- Front fascia of a benchtop incubator shaker, holding its control panel. 400 a year, with little money for tooling.
- Dimensions in mm: x from the centre plane, y forward from the cabinet's rear face, z up from the bench.
- It starts at y = 715 on a cabinet 550 mm wide. Two steel lips support it from inside, at z = 187 and z = 23 there, closing by 3° each going forward. Nuts for M4 countersunk screws are at y = 737: x = 0, ±222 above, ±170 below.
- The base's feet pass underneath, up to z = 18.8. The lid's foam seal presses on top at y = 727, from a lip at z = 195.
- The control panel is an oval plate, 380 × 110 mm and 1.7 mm thick, centred on y = 782.4, z = 100.6 and leaning back 20°. Displays and keys behind it lie within 298 × 70 mm about its centre. More than 35 mm from the centre plane they reach at most 22 mm above or below it. Their board lies 6.5 mm behind the plate.
- Keys are pressed with about 5 N. Surfaces are wiped with 70% ethanol.

At 572 mm wide, an injection tool would weigh heavily on 400 pieces a year. I vacuum-form the bezel from ABS with a 3 mm skin, then trim and drill it. One simple tool is enough.

Forming sets the shape. Top, underside and ends have 3° of draft and the central bulge 7°, so the part releases. The front's outer corners have a 36 mm radius, because sheet drawn into a sharp corner becomes thin. Forming stretches the sheet from the opening's 0.10 m² to about 0.19 m² and so halves its thickness: a 3 mm skin takes 6 mm sheet. The countersinks are 2.45 mm deep, so at the five screws the skin must keep at least 2.5 mm.

The control plate lies in an oval dish with 1 mm to spare all round. Its face ends about 5 mm below the rim, which shields the panel from knocks. The window behind it is an ellipse 356 mm wide and 80 mm high. It passes displays and keys, and leaves a ledge of about 12 mm at the ends and at mid-length above and below, and at least 9 mm in between. There tape holds the plate against key pressure and seals it all round. A rounded rectangle of 330 × 72 mm also passes displays and keys, but near its four corners the ledge almost vanishes. It is about 0.2 mm wide there, less than the plate's 1 mm of play, so the tape can't seal and ethanol from a cloth can reach the board.

The ends overhang the cabinet by 11 mm and hide the sheet edges. Countersunk screw holes leave no heads in the way of a cloth.

The part in CadQuery (millimetres):

```python
"""Bezel."""

import cadquery as cq
from math import cos, radians, sin, sqrt, tan

FRONT = 715
BEZEL_W, BEZEL_Z, BEZEL_FACE, BEZEL_T, BEZEL_DRAFT = 572, (20, 190), (786, 757), 3, 3
BEZEL_SCREW_Y, BEZEL_TOP_X, BEZEL_LOW_X, BEZEL_SINK = 737, (-222, 0, 222), (-170, 170), 9.4
PANEL_TILT, RECESS, OVAL = 20, 7, (190, 55)
SCOOP = [(-238, 795), (-195, 767), (195, 767), (238, 795)]
BULGE_Y, BULGE_Z, BULGE_HALF, BULGE_R, BULGE_END, BULGE_DRAFT = 754, 100, 72, 640, 34, 7
BROW = cq.Plane((0, 789, 103), (-1, 0, 0), (0, cos(radians(PANEL_TILT)), sin(radians(PANEL_TILT))))
PANEL = cq.Plane(BROW.toWorldCoords((0, 0, -RECESS)), BROW.xDir, BROW.zDir)
PANEL_WINDOW = (356, 80)  # an ellipse, seen from the front: it leaves the tape a ledge all round
TAPE_T = 0.2


def at_y(y):
    """Looks toward the rear."""
    return cq.Workplane("XZ", origin=(0, y, 0))


def beside(points, gap):
    """The line that runs gap to the left of points."""
    p = [cq.Vector(*q) for q in points]
    left = [cq.Vector(a.y - b.y, b.x - a.x).normalized() for a, b in zip(p, p[1:])]
    return [(q + (m + n) * (gap / (1 + m.dot(n)))).toTuple()[:2] for q, m, n in zip(p, left[:1] + left, left + left[-1:])]


def beyond(plane, offset):
    """A block that fills the space in front of the plane moved by offset."""
    return cq.Workplane(plane).workplane(offset=offset).rect(700, 700).extrude(100)


def meeting(body, a, b):
    """The edges of body along which the skins of a and b cross."""
    skins = [cq.Compound.makeCompound(s.faces().vals()) for s in (a, b)]

    def on_both(edge):
        middle = cq.Vertex.makeVertex(*edge.positionAt(0.5).toTuple())
        return all(middle.distance(skin) < 0.01 for skin in skins)

    return body.edges().filter(on_both)


def bezel_skin(y, side):
    """Height of the bezel's top (side 1) or underside (side 0) at y."""
    return BEZEL_Z[side] + (1 - 2 * side) * (y - FRONT) * tan(radians(BEZEL_DRAFT))


def bezel_seat(side):
    lean = radians(BEZEL_DRAFT)
    return cq.Plane((0, BEZEL_SCREW_Y, bezel_skin(BEZEL_SCREW_Y, side)), (1, 0, 0), (0, sin(lean), (2 * side - 1) * cos(lean)))


def lens(y, inset):
    """The bulge's outline at y: two shallow arcs joined by round ends."""
    less = inset / cos(radians(BULGE_DRAFT)) + (y - BULGE_Y) * tan(radians(BULGE_DRAFT))
    half, r = BULGE_HALF - less, BULGE_END - less
    drop, reach = BULGE_R - BULGE_HALF, BULGE_R - BULGE_END
    end = sqrt(reach**2 - drop**2)
    u, v = end * (1 + r / reach), drop * r / reach
    return (
        at_y(y)
        .center(0, BULGE_Z)
        .moveTo(-u, v)
        .threePointArc((0, half), (u, v))
        .threePointArc((end + r, 0), (u, -v))
        .threePointArc((0, -half), (-u, -v))
        .threePointArc((-end - r, 0), (-u, v))
        .close()
        .val()
    )


def bezel_body(inset):
    """The bezel's outside, or with inset its inside: a rounded block, scooped between two corner columns, with an oval dish."""
    low, high = BEZEL_Z
    face = cq.Plane((0, BEZEL_FACE[0], low), (1, 0, 0), (0, high - low, BEZEL_FACE[0] - BEZEL_FACE[1]))

    bulge = (
        cq.Workplane(obj=cq.Solid.makeLoft([lens(BULGE_Y, inset), lens(BULGE_Y + 65, inset)], True))
        .cut(beyond(BROW, -inset))
        .faces("%PLANE")
        .faces(">Y")
        .edges()
        .fillet(6 - 1.1 * inset)
    )

    block = (
        cq.Workplane("ZX", origin=(0, FRONT, (low + high) / 2))
        .rect(high - low - 2 * inset, BEZEL_W - 2 * inset)
        .extrude(90, taper=BEZEL_DRAFT)
        .cut(beyond(face, -inset))
        .faces(">Y")
        .edges("<X or >X")
        .fillet(36 - inset)
    )

    line = beside(SCOOP, -inset)
    scoop = cq.Sketch().polygon(line + line[:1]).vertices("<Y").fillet(30 + inset).reset()
    block = (
        block.cut(cq.Workplane("XY").placeSketch(scoop).extrude(high))
        .edges()
        .filter(lambda e: e.Center().z > low + 10 and SCOOP[2][0] + 10 < abs(e.Center().x) < SCOOP[3][0])
        .fillet(12 - inset)
    )
    for end, radius in ((">Z", 14), ("<Z", 5)):
        block = block.faces(end).edges("not <Y").fillet(radius - inset)

    body = meeting(block.union(bulge), block, bulge).fillet(2 + inset)

    dish = (
        cq.Workplane(PANEL)
        .workplane(offset=-TAPE_T - inset)
        .ellipse(OVAL[0] + 1 + 0.1 * inset, OVAL[1] + 1 + 0.5 * inset)
        .workplane(offset=RECESS + TAPE_T + 1)
        .ellipse(OVAL[0] + 38 + 0.1 * inset, OVAL[1] + 7 + 0.5 * inset)
        .loft(ruled=True)
    )
    return meeting(body.cut(dish), body, dish).fillet(5 - 1.2 * inset)


outside, inside = bezel_body(0), bezel_body(BEZEL_T)
window = (
    at_y(PANEL.origin.y)
    .center(0, PANEL.origin.z)
    .ellipse(PANEL_WINDOW[0] / 2, PANEL_WINDOW[1] / 2)
    .extrude(20, both=True)
)
result = outside.cut(inside).cut(window)
for side, places in enumerate((BEZEL_LOW_X, BEZEL_TOP_X)):
    result = (
        result.copyWorkplane(cq.Workplane(bezel_seat(side)))
        .pushPoints([(x, 0) for x in places])
        .cskHole(2 * 2.25, BEZEL_SINK, 90, depth=2 * BEZEL_T)
    )
```
